We need the wide skirt of a pool cleaner's head: it lies on the floor round the foot, holds the suction under it and folds up when the head meets a wall.

Datum: floor z = 0, x across, y in the direction of travel.

- Above it is the foot's flat sole at z = 18, x ±97, y -19 to 68. Below it, a second disc offers a flat face at z = 13.5.
- Water passage: 50 x 38 mm, centred at y = 36.
- Eight snap tabs pass through. They need openings at x 83.5 to 90 and 48.5 to 55 on both sides, 16.2 mm long, centred at y = 19 and 46.
- Keep clear of the second disc's ribs: |x| under 90 at y = 72, widening to 115 at y = 125, and everything beyond y = 140.

It must sweep at least 380 mm, stay within 480 mm, and fold up 90° at its trailing side, where y is below -20. Chlorine, sun and vinyl liners. 60,000 a year.

The disc has to seal on the floor yet fold 90° at a wall, thousands of times, without marking a liner. Injection-moulded TPU does this without hinges. At 3 mm thick, a right-angle bend spread over 50 mm has a radius of 32 mm and strains the surface by 1.5/32 = 5 %.

It is domed: behind and at the sides the edge lies on the floor, and the middle rises to the clamped seat. Ahead of the foot the edge stands up to 13.5 mm off the floor, over the second disc. Under the foot a raised land makes it 4.5 mm thick, filling the space between z = 13.5 and 18.

The outline is 440 mm wide. Four slots a side divide the edge into leaves that can bend separately; the longest ends in a 5.5 mm hole, which spreads the stress at its tip. Fold lines 0.6 mm deep leave 2.4 mm, with (2.4/3)³ = half the bending stiffness. Ahead of the foot the disc stops at y = 72 and leaves the ribs free. Both faces come from a plain two-plate mould.

The model, in build123d:

```python
"""Blue disc."""

import math
from build123d import *

SIDES = (1, -1)
DISC_T, GROOVE_DEPTH, GROOVE_W = 3, 0.6, 1.6
BLUE_DOME = [(220, 200, 70, 3), (193, 160, 62, 5.8), (167, 121, 50, 10.3), (143, 87, 38, 14.9), (125, 64, 32, 16.5)]
BLUE_EDGE = [  # half of the outline, run by run, from the middle of the trailing edge
    [(0, -160), (45, -161.5), (86, -167)], [(86, -167), (120, -152), (155, -129), (176, -108), (180, -97)],
    [(180, -97), (177, -76), (167, -53)], [(167, -53), (168, -49), (172, -50)], [(172, -50), (183, -68), (185, -93)], [(185, -93), (187, -94)],
    [(187, -94), (198, -74), (207, -55), (205, -45)], [(205, -45), (194, -26), (177, -7), (155, 8), (135, 14.5), (114, 12.5)],
    [(114, 12.5), (114, 16)], [(114, 16), (135, 18), (156, 12), (181, -5)], [(181, -5), (200, -18), (210, -42)], [(210, -42), (212, -43)],
    [(212, -43), (217, -22), (219, -4), (217, 4)], [(217, 4), (203, 22), (186, 36)], [(186, 36), (185, 40), (189, 41)],
    [(189, 41), (207, 29), (218, 8)], [(218, 8), (220, 7)], [(220, 7), (220, 30), (218, 50), (213, 61)], [(213, 61), (196, 76), (176, 85)],
    [(176, 85), (174, 88), (177, 90)], [(177, 90), (197, 83), (212, 64)], [(212, 64), (214, 63)],
    [(214, 63), (208, 90), (201, 108), (192, 117), (165, 129), (140, 136), (127, 134), (118, 126), (110, 110), (101, 92), (92, 72)],
    [(92, 72), (0, 72)]]
BLUE_HOLES = [(55, -107), (122, -60), (153, 11), (143, 91)]
HOLE_D, HOLE_RING_D, RAY_LENGTH = 5.5, 20, 26
BLUE_RAYS = [(25, 195), (55, 225), (85, 255), (115, 290)]  # directions, hole by hole
BLUE_LINES = [[(54, -116), (54, -138), (51, -160)], [(52, -98), (46, -84), (37, -73)], [(127, -68), (140, -98), (140, -138)],
              [(114, -55), (101, -46), (86, -41)], [(152, 91), (163, 90), (173, 88)], [(134, 90), (121, 85), (110, 75)]]
BLUE_LEAVES = [[(87, -163), (96, -141), (98, -121), (102, -121), (103, -143), (89, -163)],
               [(142, -137), (143, -112), (141, -89), (143, -89), (149, -111), (145, -135)]]
SLIT_END = (113, 14)
SOLE_Z = BLUE_DOME[-1][3] + 1.5
FOOT_HALF, FOOT_FRONT, FOOT_CORNER, FOOT_BACK, LEDGE = 97, -19, 8, 68, 4
THROAT = (50, 38, 36)  # the opening in both discs: width, length, centre y
PAD_HALF = 90
TAB_Y = (19, 46)
TAB_W = 16
TAB_T = 4.5
TAB_BARB = 1.8
INNER_TAB_X = 48.5  # four more tabs, whose barbs face the throat


def chain(*runs):
    """A closed outline: each run of points is a line or a spline, and straight lines close the gaps."""
    edges = [Edge.make_line(*run) if len(run) == 2 else Edge.make_spline([Vector(p) for p in run]) for run in runs if len(run) > 1]
    gaps = [(Vector(a[-1]), Vector(b[0])) for a, b in zip(runs, runs[1:] + runs[:1])]
    return Wire(edges + [Edge.make_line(a, b) for a, b in gaps if (a - b).length > 1e-6])


def both_sides(runs):
    """The runs of half an outline, with their mirror image."""
    return [*runs, *([(-x, y) for x, y in run[::-1]] for run in runs[::-1])]


def dome(rings, lift=0.0):
    """All that lies under a disc's upper face, raised by lift."""
    ovals = [Wire([Edge.make_spline([Vector(a * math.sin(t), y + b * math.cos(t), z + lift) for t in (k * math.pi / 8 for k in range(16))],
                                    periodic=True, parameters=list(range(17)))])
             for a, b, y, z in rings]
    floor = Solid.make_box(640, 640, 60, Plane(origin=(-320, -290, rings[0][3] + lift - 60)))
    return floor.fuse(Solid.make_loft(ovals))


def foot_plan(grow=0.0, half=FOOT_HALF):
    """The foot's outline: bowed on the trailing side (FOOT_FRONT), straight at the sides and on the leading side (FOOT_BACK)."""
    with BuildSketch() as plan:
        with BuildLine():
            front = ThreePointArc((-half - grow, FOOT_CORNER - grow * 0.6), (0, FOOT_FRONT - grow), (half + grow, FOOT_CORNER - grow * 0.6))
            Polyline(front @ 1, (half + grow, FOOT_BACK + grow * 0.9), (-half - grow, FOOT_BACK + grow * 0.9), front @ 0)
        make_face()
        fillet(plan.vertices(), 3 + abs(grow))
    return plan.sketch


def tabs():
    """For each of the eight snap tabs: x of the face under its barb, y, and the way along x that the barb points."""
    return [(side * x, y, side * way) for x, way in ((PAD_HALF, 1), (INNER_TAB_X, -1)) for side in SIDES for y in TAB_Y]


def tab_slots():
    wide = TAB_T + TAB_BARB + 0.5
    with BuildSketch() as slots:
        with Locations(*[(x + way * (0.2 - wide / 2), y) for x, y, way in tabs()]):
            Rectangle(wide, TAB_W + 0.4)
    return slots.sketch


def throat():
    with BuildSketch() as opening:
        with Locations((0, THROAT[2])):
            RectangleRounded(THROAT[0], THROAT[1], 8)
    return opening.sketch


def blue_grooves():
    """Rings and rays round the holes, and the lines along which the disc folds."""
    with BuildSketch() as lines:
        for (x, y), rays in zip(BLUE_HOLES, BLUE_RAYS):
            with Locations((x, y)):
                Circle(HOLE_RING_D / 2 + 0.5)
            for angle in rays:
                with Locations(Location((x, y), angle) * Pos(RAY_LENGTH / 2 + 2, 0)):
                    SlotOverall(RAY_LENGTH - 4, GROOVE_W)
        for line in BLUE_LINES:
            SlotArc(Edge.make_three_point_arc(*line), GROOVE_W * 1.25)
        with Locations(*[BLUE_LINES[k][-1] for k in (1, 3, 5)]):
            Circle(2.4)
        with Locations(*BLUE_HOLES):
            Circle(HOLE_RING_D / 2 - 0.7, mode=Mode.SUBTRACT)
        for leaf in BLUE_LEAVES:
            add(Face(chain(leaf[:3], leaf[3:])))
        mirror(about=Plane.YZ)
    return lines.sketch


with BuildPart() as cuts:
    extrude(blue_grooves(), SOLE_Z, dir=(0, 0, 1))
    add(dome(BLUE_DOME, -GROOVE_DEPTH), mode=Mode.SUBTRACT)
with BuildPart() as disc:
    with BuildSketch(Plane.XY.offset(-1)):
        add(Face(chain(*both_sides(BLUE_EDGE))))
        with Locations(*[(side * x, y) for side in SIDES for x, y in (*BLUE_HOLES, SLIT_END)]):
            Circle(HOLE_D / 2, mode=Mode.SUBTRACT)
    extrude(amount=SOLE_Z + 1, dir=(0, 0, 1))
    add(dome(BLUE_DOME), mode=Mode.INTERSECT)
    add(dome(BLUE_DOME, -DISC_T), mode=Mode.SUBTRACT)
    add(cuts.part, mode=Mode.SUBTRACT)
    extrude(Pos(0, 0, SOLE_Z) * foot_plan(LEDGE), -2)  # the land under the foot
    extrude(throat(), SOLE_Z, mode=Mode.SUBTRACT)
    extrude(tab_slots(), SOLE_Z, mode=Mode.SUBTRACT)

result = disc.part
```
